An electric cylinder tilts the brush head of an outdoor cleaning machine, and this pin joins the cylinder's rod to the head. Two 10 mm steel lugs with 25 mm H7 bores stand 60 mm apart. Between them sits the rod's spherical bearing, also of 25 mm bore, centred by sleeves and shims. The pin must neither turn nor wander: a screwed-on keeper plate, 6 mm thick, lies on the outer face of one lug with its edge 8 mm from the pin's axis. The cylinder pushes and pulls with up to 8 kN at the middle, reversing all day in dust and rain. The pin has to come out by hand tools when the head is taken off. Need: 60 a year.

Taking the 8 kN as a point load between lug centres 70 mm apart, the bending moment is 8,000 × 70 / 4 = 140 N m. In a 25 mm pin that is 92 MPa, so wear and rust matter more than strength. I use 42CrMo4: turned, slotted, hardened, ground to 24.89 mm, hard chromed, and ground again to 24.95 mm, which leaves 0.03 mm of chrome all round. The 0.05 mm of play lets it slide out.

The pin is 97 mm long. It spans the 80 mm over the lugs, stands out 3 mm at the far side and 14 mm at the keeper's side. There a slot 6.4 mm wide is cut to 7.8 mm from the axis. The keeper's straight edge drops in and stops both turning and sliding, with no head, thread or split pin. The 7.8 mm beyond the slot stay full diameter and give a grip for pulling. Both ends are chamfered 1.5 mm to find the bores.

CAD program (FreeCAD, mm):

```python
"""Short pin."""

import FreeCAD as App
import Part
from FreeCAD import Vector

PLATE = 10
EYE_PIN_D = 25
EYE_PIN_PLAY = 0.05
KEEPER = (70, 30, 6)
KEEPER_EDGE = 8
BEAM = (60, 80, 3)
PIN_HEAD, PIN_TAIL, PIN_SLOT_W = 14, 3, KEEPER[2] + 0.4

grip = BEAM[0] + 2 * PLATE

piece = Part.makeCylinder((EYE_PIN_D - EYE_PIN_PLAY) / 2, grip + PIN_TAIL + PIN_HEAD,
                          Vector(0, 0, -grip - PIN_TAIL))
piece = piece.makeChamfer(1.5, [e for e in piece.Edges if isinstance(e.Curve, Part.Circle)])

slot = Part.makeBox(EYE_PIN_D, 2 * EYE_PIN_D, PIN_SLOT_W,
                    Vector(KEEPER_EDGE - 0.2, -EYE_PIN_D, (KEEPER[2] - PIN_SLOT_W) / 2))
slot = slot.makeFillet(0.5, [e for e in slot.Edges if e.BoundBox.YLength > EYE_PIN_D])

result = piece.cut(slot)
Part.show(result)
```
